Requirements for the closure of an 8-litre spray container on a helicopter:

- It screws on a neck with an outside thread M184 × 2, 23 mm long; the neck's bore is 178.
- A flat rubber ring, 174 × 181 × 2, lies on the neck's end and is to be squeezed by a fifth.
- A pump draws about 0.9 L/min out of the container, so air must get in.
- Wet, gloved hands open and shut it many times a day, without tools.
- The container is lifted out with its closure on, past a tube 105 mm from the neck's axis.
- It meets crop chemicals and sun.

There are two on each machine, 500 a year in all.

Gloves need something to push against, so 24 tapered ribs stand round the skirt. They reach 202 mm across, which leaves 4 mm to the tube when the container is lifted.

PP resists the chemicals and moulds well from a gate in the middle. Plain PP turns brittle in the sun, so the grade must be a UV-stabilised one. A wide flat crown would warp and bulge, so it is stepped: a raised ring near the edge, a raised centre and six spokes between them, with the main wall held near 3 mm.

The 22 mm skirt is moulded with stock in its bore, and the thread is cut on a lathe. An unscrewing core would cost more than that operation at 500 a year. The thread stops 4 mm short of the flat land that presses the rubber ring.

A 2 mm vent sits 5.5 mm from the centre. At 0.9 L/min the air passes it at about 5 m/s, with hardly any suction. Left open, it would splash when the machine tilts, and wet the hands that carry a full container. So a bought umbrella valve of FKM rubber, 18 mm across, sits under the raised centre, where the flat is 21.5 mm wide. Its flap reaches 2.5 mm past the vent, opens to a little suction and shuts against liquid. Its stem snaps into a 4 mm hole in the middle, drilled on the lathe where the gate was. The valve lets no air out, so a container that warms in the sun holds some pressure. That leaves as the first quarter turn frees the rubber ring, while the thread still holds the cap.

The model, in build123d:

```python
"""Tank cap. z = 0 is the land that presses the rubber ring, 1.6 above the neck's end; stock is what the mould leaves in the bore for the thread."""

import math
from build123d import *

def spot(axis, u, v, w):
    """The point w along an axis, at (u, v) on the other two in the order x, y, z."""
    return Vector({"x": (w, u, v), "y": (u, w, v), "z": (u, v, w)}[axis])


TANK_NECK = 184
CAP_D = 202
CUT = Mode.SUBTRACT


def rect(u0, u1, v0, v1, r=0):
    return [(u0, v0, r), (u1, v0, r), (u1, v1, r), (u0, v1, r)]


def path(points, radii, closed=False):
    """Straights through the points, with an arc at each corner that has a radius."""
    runs = []
    for k, (p, r) in enumerate(zip(points, radii)):
        if not r or not closed and k in (0, len(points) - 1):
            runs.append((p,))
            continue
        a, b = (points[k - 1] - p).normalized(), (points[(k + 1) % len(points)] - p).normalized()
        half = math.radians(a.get_angle(b)) / 2
        runs.append((p + a * (r / math.tan(half)), p + (a + b).normalized() * (r / math.sin(half) - r), p + b * (r / math.tan(half))))
    edges = []
    for run, following in zip(runs, runs[1:] + runs[:1] * closed):
        if len(run) == 3:
            edges.append(Edge.make_three_point_arc(*run))
        if (following[0] - run[-1]).length > 1e-5:
            edges.append(Edge.make_line(run[-1], following[0]))
    return Wire(edges)


def outline(axis, corners, w=0):
    """A flat face square to an axis; a third number rounds that corner."""
    return Face(path([spot(axis, c[0], c[1], w) for c in corners], [c[2] if len(c) > 2 else 0 for c in corners], True))


def barrel(axis, d, w0, w1, spots=((0, 0),), mode=Mode.ADD):
    add([Solid.make_cylinder(d / 2, abs(w1 - w0), Plane(spot(axis, u, v, min(w0, w1)), z_dir=spot(axis, 0, 0, 1))) for u, v in spots], mode=mode)


def holes(axis, d, w0, w1, spots=((0, 0),)):
    barrel(axis, d, w0, w1, spots, CUT)


def turned(axis, profile, centre=(0, 0), mode=Mode.ADD):
    """Revolves a closed profile of (diameter, place along the axis); a third number chamfers that corner, or rounds it if negative."""
    corners = []
    for k, p in enumerate(profile):
        here, size = Vector(p[0] / 2, p[1]), p[2] if len(p) > 2 else 0
        if size > 0:
            near = [here + (Vector(q[0] / 2, q[1]) - here).normalized() * size for q in (profile[k - 1], profile[(k + 1) % len(profile)])]
            corners += [(q.X, q.Y, 0) for q in near]
        else:
            corners.append((here.X, here.Y, -size))
    face = Face(path([spot(axis, centre[0] + r, centre[1], w) for r, w, _ in corners], [c[2] for c in corners], True))
    revolve(face, Axis(spot(axis, *centre, 0), spot(axis, 0, 0, 1)), mode=mode)


def grip_ribs(inner, outer, z0, z1, count):
    rib = Solid.extrude_taper(outline("z", rect(inner, outer, -1.5, 1.5), z0), (0, 0, z1 - z0), 1)
    add([rib.rotate(Axis.Z, 360 * k / count) for k in range(count)])


stock = 0

neck = TANK_NECK
with BuildPart() as cap:
    turned("z", [(neck - 0.85 * stock, -22), (neck + 6, -22), (neck + 5, 3, -1), (neck - 3, 3), (neck - 5, 9, -3), (neck - 30, 9, -3), (neck - 36, 3), (30, 3), (26, 9, -3), (0, 9),
                 (0, 6), (21.5, 6), (25.5, 0), (neck - 32.5, 0), (neck - 26.5, 6), (neck - 10, 6), (neck - 8, 0), (neck - stock, 0)])
    grip_ribs(neck / 2 + 1.5, CAP_D / 2, -22, 1.5, 24)
    spoke = Solid.extrude_taper(outline("z", rect(13, neck / 2 - 15, -1.1, 1.1), 3), (0, 0, 5), 2)
    add([spoke.rotate(Axis.Z, 60 * k) for k in range(6)])
    holes("z", 2, 0, 9, [(5.5, 0)])  # vent, under the flap of an umbrella valve 18 across
    if not stock:
        holes("z", 4, 0, 9)  # the valve's stem; drilled where the mould has its gate

result = cap.part
```
